- Outer cap of a robot's wheel; it covers hub and axle screw, and keeps the tyre from coming off outward.
- Datum: the tyre's outer edge on the axle line; z outward.
- Tyre: seat radius 47.5, outside radius 52.4, with a bead 1 high and 1 wide standing outward from the seat.
- Hub: four notches at 90°, each 9.6 wide, from radius 45.7 outward to the tyre, open to z = -7.8. A barb in each is 4.6 wide, z = -5.8 to -3.4, crest radius 46.3. Between the notches the hub's rim stands into the dome's mouth and centres it: radius 47.45 to z = 1, then 47.1 to z = 2.2.
- Axle screw's head: reaches z = 13.4.
- Room outward: up to z = 18.
- Pets bite it and it falls on its end from 0.45 m. No screws on the outside.
- Two in each robot, so 40,000 a year.

No screws may show, so the dome snaps on, and the tyre helps to hold it. Four loops, 9 mm wide, reach 7.6 mm under the tyre, and their windows hook over the hub's barbs by about 0.4 mm. Once on, each loop has the stretched tyre right outside it and cannot spring off its barb easily.

The shape is a flat ellipsoid, 99 mm across and 18 mm high. Its edge stays 2.9 mm inside the tread, so it does not touch the floor when the robot rolls, and a smooth curve gives teeth little hold. The inside clears the axle screw by nearly 3 mm. A recess 1 mm deep at the mouth covers the tyre's bead.

PC takes the falls. The wall is about 2.3 mm at the rim and 1.5 mm at the round spot on the crown; between them it thins to 1.1 mm at about 42 mm from the axle line. The lip round the tyre's bead is thinner still, 1 mm. It is injection moulded along the axle, gated at the rim, with four side cores for the windows.

CAD program (CadQuery, mm):

```python
"""Wheel dome."""

import math
import cadquery as cq

WIDTH = 165
TYRE_X = 56.5
TYRE_W = 8
TYRE_SEAT_R = 47.5
DOME_R = 49.5
SPOT_D = 19
DOME_X = TYRE_X + TYRE_W
DOME_BORE_R = 47.2
BEAD = 1
LOOPS = 4
LOOP_R = 45.8
LOOP_W = 9
LOOP_L = 7.6
LOOP_CATCH = 6
LOOP_WINDOW = (5, 2.6)
FAR = 200


def turned(profile):
    """A solid of revolution from (radius, height) corners."""
    return cq.Workplane("XZ").polyline(profile).close().revolve(360, (0, 0, 0), (0, 1, 0))


def loop_window():
    return (
        cq.Workplane("XY", origin=(0, LOOP_R - 0.5, -LOOP_CATCH))
        .box(LOOP_WINDOW[0], FAR, LOOP_WINDOW[1], centered=(True, False, False))
    )


height, spot = WIDTH / 2 - DOME_X, SPOT_D / 2
sweep = math.degrees(math.acos(spot / DOME_R))
rise = (height - 0.6) / math.sin(math.radians(sweep))
ceiling = 2.2 + (rise - 3.5) * math.sin(math.radians(sweep))

# it lies under the tyre and hooks over a barb of the hub
draft = (LOOP_L + 6) * math.tan(math.radians(0.7))
loop = (
    cq.Workplane("XY", origin=(0, LOOP_R - 0.08 + 4 / 2, -LOOP_L))
    .rect(LOOP_W - 2 * draft, 4 - 2 * draft)
    .workplane(offset=LOOP_L + 6)
    .rect(LOOP_W, 4)
    .loft(ruled=True)
    .intersect(turned([(0, -LOOP_L), (TYRE_SEAT_R - 0.15, -LOOP_L), (TYRE_SEAT_R - 0.05, 0), (TYRE_SEAT_R - 0.05, 3), (LOOP_R + 0.3, 6), (0, 6)]))
    .cut(loop_window())
)

outside = (
    cq.Workplane("XZ")
    .moveTo(DOME_R, 0.6)
    .ellipseArc(DOME_R, rise, 0, sweep)
    .lineTo(spot - 0.4, height - 0.35)  # the round spot at the crown
    .lineTo(0, height - 0.35)
    .lineTo(0, 0)
    .lineTo(DOME_R - 0.2, 0)
    .close()
    .revolve(360, (0, 0, 0), (0, 1, 0))
)
inside = (
    cq.Workplane("XZ")
    .moveTo(0, 0)
    .lineTo(TYRE_SEAT_R + BEAD + 0.03, 0)
    .lineTo(TYRE_SEAT_R + BEAD, BEAD)
    .lineTo(DOME_BORE_R, BEAD)
    .lineTo(DOME_BORE_R - 0.05, 2.2)
    .ellipseArc(DOME_BORE_R - 0.05, rise - 3.5, 0, sweep)
    .lineTo(0, ceiling)
    .close()
    .revolve(360, (0, 0, 0), (0, 1, 0))
)
dome = outside.cut(inside)
for k in range(LOOPS):
    dome = dome.union(loop.rotate((0, 0, 0), (0, 0, 1), 360 * k / LOOPS))

result = dome
```
